Vapour at low pressure has to condense on a water-cooled surface of at least 1,200 cm² inside a glass jacket. Design that surface as one piece.

The jacket's bore is 81 mm. Take the plane of the water inlet as datum: the bore stays straight for 215 mm above it and 10 mm below. Both water connections are at this lower end and face the same way, parallel. The inlet is 32.5 mm to one side of the jacket's axis; the outlet is 20.5 mm to the other side and 2.5 mm below the datum. Each is sealed to a neck with a 7.6 mm bore, through the wall. In use the jacket leans, usually at 30° to the level. Three glass supports at 37.5 mm radius, 170 to 180 mm up, can carry the far end. Counted from the inlet's side, counter-clockwise as seen from the top, they stand at 195°, 315° and 75°, and 170, 175 and 180 mm up; the last two are on the under side.

The piece must slide in from the top. Water comes at up to 1 bar; solvent vapour surrounds it. 3,000 a year.

One helix in this bore, at a pitch open enough for the vapour, gives only about 870 cm², so the tube climbs in an outer coil and returns in an inner one. That also brings both ends to the bottom.

It is borosilicate tube, 10 mm outside with 1.2 mm wall, wound hot and annealed. It fuses to the jacket's glass and matches the necks' bore. The outer coil has 13.5 turns at 32.5 mm radius, pitch 14.7; the inner one runs at 20.5 mm. About 4.63 m of tube gives π x 10 x 4,630 = 1,455 cm². Vapour passes through gaps of 4.7 mm between turns, 2 mm between the coils and 3 mm at the jacket.

The straight ends stop 14.5 and 31 mm from the axis plane, just inside the bore, so the finished coil slides in. With 1 bar of water pressure inside and vacuum outside, the tube's wall sees at most 0.2 x (5² + 3.8²) / (5² - 3.8²) = 0.75 MPa, at its bore; this glass may bear 7 MPa. The outer turns rest on the three supports. These turns reach 32.5 + 5 = 37.5 mm, the supports' own radius. With the supports already there, that leaves nothing for the scatter of hot winding, and the coil can jam on its way in. So the jacket's designer is asked to have the supports pressed in from outside, in the flame, only once the coil is in place: 3 mm in from the bore, each until it just meets its turn. Jacket and coil are annealed together after that. On their way in the turns then have 40.5 - 37.5 = 3 mm all round. The straight ends have less: the inlet's reaches √(37.5² + 14.5²) = 40.2 mm, which leaves 0.3 mm. So the coil goes in 2 mm off centre, away from its ends, and is centred once it is down. The turns then reach 37.5 + 2 = 39.5 mm and the inlet's end √(37.5² + 12.5²) = 39.5 mm, which leaves about 1 mm for the scatter.

The model, in CadQuery:

```python
"""Cooling coil. The origin is the middle of the inlet's open end; the jacket's axis stands at x = -32.5, y = 14.5, and z points up along it."""

from math import acos, cos, degrees, radians, sin
import cadquery as cq


def polar(r, angle):
    return r * cos(radians(angle)), r * sin(radians(angle))


COIL_D = 10
COIL_WALL = 1.2
COIL_R = 32.5  # the outer turns reach the jacket's supports, which are pressed in once the coil is in place
COIL_INNER = 20.5
COIL_PITCH = 14.7
COIL_LEGS = (14.5, 31)
COIL_UP, COIL_BACK, COIL_DROP, RETURN_R = 13.5 * 360, 14 * 360, 2.5, 15  # the return from the outer to the inner coil
RETURN_BEND = degrees(acos((COIL_INNER - RETURN_R) / (COIL_R - RETURN_R)))
COIL_PATH = [COIL_LEGS[0], (COIL_UP, COIL_R, COIL_PITCH), (RETURN_BEND, RETURN_R, COIL_PITCH), polar(COIL_R - RETURN_R, RETURN_BEND)[1],
             (COIL_BACK - RETURN_BEND, COIL_INNER, ((COIL_UP + RETURN_BEND) * COIL_PITCH + 360 * COIL_DROP) / (RETURN_BEND - COIL_BACK)), COIL_LEGS[1]]


def wound(path, d, wall=0):
    """Wire or tube from the origin along +y: a number is a straight, (angle, radius, pitch) winds to the left."""
    at, skin = cq.Location(), []
    for step in path:
        section = cq.Workplane("XZ").circle(d / 2)
        if wall:
            section = section.circle(d / 2 - wall)
        if isinstance(step, tuple):
            count = int(step[0] // 181) + 1
            angle, r, rise = step[0] / count, step[1], step[0] / count / 360 * step[2]
            helix = cq.Wire.makeHelix(abs(step[2]), abs(rise), r, lefthand=rise < 0)
            helix = helix.moved(cq.Location((-r, 0, 0), (1, 0, 0), 180 if rise < 0 else 0))
            run = section.sweep(helix, isFrenet=True, clean=False)
            move = cq.Location((-r, 0, rise), (0, 0, 1), angle) * cq.Location((r, 0, 0))
        else:
            count, run, move = 1, section.extrude(-step), cq.Location((0, step, 0))
        for _ in range(count):
            skin.append(run.solids().val().moved(at))
            at = at * move
    return cq.Workplane(obj=skin[0].fuse(*skin[1:], glue=True, tol=1e-3))


result = wound(COIL_PATH, COIL_D, COIL_WALL)
```
